This is the console front and roof of a steel machine cabinet, closing the space between side walls 697 mm apart. Datum: floor, cabinet front, middle.

- Outer profile (y, z): 660, 715 at the worktop; 660, 960; 740, 1155; 1550, 1155.
- On the slope, as (x, distance up from its lower edge): operator panel, body 238 × 132 at (-184, 110), M3 screws at ±100, ±77 from its middle; video screen, body 158 × 108 at (150, 109), screws at ±70, ±65; three 22 mm switches at x = 292, heights 62, 116, 170.
- On the upright: seven 16 mm buttons, pitch 28, middle x = 194, z = 919; M25 glands at x = 0 and 300, z = 745.
- On the roof: M32 gland at x = 205, y = 905. A column centred at y = 1020 stands on a plate underneath, with M6 screws at ±135, ±100 and an open well 70 × 210.
- 120 a year.

Front, slope and roof are one sheet of 1.5 mm steel DC01 with two bends, so there is no seam across the face that the operator uses. The flat blank is about 1,265 by 697 mm, and every opening is laser cut before bending. The nearest hole edge stays about 22 mm from a bend line, clear of the stretched metal.

Openings follow the fittings with a little play: 240 × 134 and 160 × 110 mm for the two units, 22.4 and 16.4 mm for switches and buttons, 25.5 and 32.5 mm for the glands.

The roof sheet does not carry the column by itself. It is clamped between the column's foot and the plate below, so its four screw holes are 8 mm for M6 and need not line up exactly after welding. The lower edge runs 1.5 mm below the worktop's surface, where it covers the edge of that sheet.

The model, in CadQuery:

```python
"""Console skin."""

import math
import cadquery as cq

SIDES = (-1, 1)


def corners(u, v, about=(0, 0)):
    return [(about[0] + i * u, about[1] + j * v) for i in SIDES for j in SIDES]


def row(middle, pitch, count):
    return [middle + pitch * (k - (count - 1) / 2) for k in range(count)]


CLEAR = {3: 3.4, 4: 4.5, 5: 5.5, 6: 6.6, 8: 9, 10: 11, 12: 13.5}
HALF = 350
DEPTH = 1550
WORKTOP = 715
CONSOLE_Y, CREASE, BROW_Y, ROOF = 660, 960, 740, 1155
SKIN = 1.5
INSIDE = HALF - SKIN
UNDER_WORKTOP = WORKTOP - SKIN
GLAND_THREAD = 32
SMALL_THREAD = 25
TABLE_GLANDS = [(300, 745), (0, 745)]
CONDUIT_AT = (205, 905)
SLOPE = cq.Plane(origin=(0, CONSOLE_Y, CREASE), xDir=(1, 0, 0), normal=(0, CREASE - ROOF, BROW_Y - CONSOLE_Y))
FASCIA = cq.Plane(origin=(0, CONSOLE_Y, 0), xDir=(1, 0, 0), normal=(0, -1, 0))
TOP = cq.Plane(origin=(0, 0, ROOF), xDir=(1, 0, 0), normal=(0, 0, 1))
PANEL_AT = (-184, 110)
PANEL_CUT = (240, 134)
PANEL_HOLES = (100, 77)
SCREEN_AT = (150, 109)
SCREEN_CUT = (160, 110)
SCREEN_HOLES = (70, 65)
SWITCHES_AT = [(292, v) for v in row(116, 54, 3)]
STRIP_AT = (197, 919)
BUTTON_XS = row(194, 28, 7)
COLUMN_Y = 1020
COLUMN_BOLTS = corners(135, 100, (0, COLUMN_Y))
COLUMN_WELL = (70, 210)


def drill(plane, points, d):
    """Round cutters through the sheet, from its outer face."""
    return cq.Workplane(plane).pushPoints(points).circle(d / 2).extrude(-SKIN)


def window(plane, at, size, radius):
    """A rounded rectangular cutter through the sheet, from its outer face."""
    outline = cq.Sketch().push([at]).rect(*size).reset().vertices().fillet(radius)
    return cq.Workplane(plane).placeSketch(outline).extrude(-SKIN)


# bent sheet, with inner radius SKIN
lean = math.atan2(BROW_Y - CONSOLE_Y, ROOF - CREASE)
brow, crease = (BROW_Y, ROOF), (CONSOLE_Y, CREASE)
inner_brow = (BROW_Y + SKIN * math.tan(math.pi / 4 - lean / 2), ROOF - SKIN)
inner_crease = (CONSOLE_Y + SKIN, CREASE - SKIN * math.tan(lean / 2))
skin = (
    cq.Workplane("YZ")
    .polyline([
        (DEPTH, ROOF), brow, crease, (CONSOLE_Y, UNDER_WORKTOP),
        (CONSOLE_Y + SKIN, UNDER_WORKTOP), inner_crease, inner_brow, (DEPTH, ROOF - SKIN),
    ])
    .close()
    .extrude(INSIDE, both=True)
)
for (y, z), radius in ((inner_brow, SKIN), (inner_crease, SKIN), (brow, 2 * SKIN), (crease, 2 * SKIN)):
    skin = skin.edges("|X").edges(cq.selectors.NearestToPointSelector((0, y, z))).fillet(radius)

for at, cut, holes in ((PANEL_AT, PANEL_CUT, PANEL_HOLES), (SCREEN_AT, SCREEN_CUT, SCREEN_HOLES)):
    skin = skin.cut(window(SLOPE, at, cut, 2)).cut(drill(SLOPE, corners(*holes, at), CLEAR[3]))

skin = (
    skin
    .cut(drill(SLOPE, SWITCHES_AT, 22.4))
    .cut(drill(FASCIA, [(x, STRIP_AT[1]) for x in BUTTON_XS], 16.4))
    .cut(drill(FASCIA, TABLE_GLANDS, SMALL_THREAD + 0.5))
    .cut(window(TOP, (0, COLUMN_Y), COLUMN_WELL, 20))
    .cut(drill(TOP, COLUMN_BOLTS, 8))
    .cut(drill(TOP, [CONDUIT_AT], GLAND_THREAD + 0.5))
)

result = skin
```
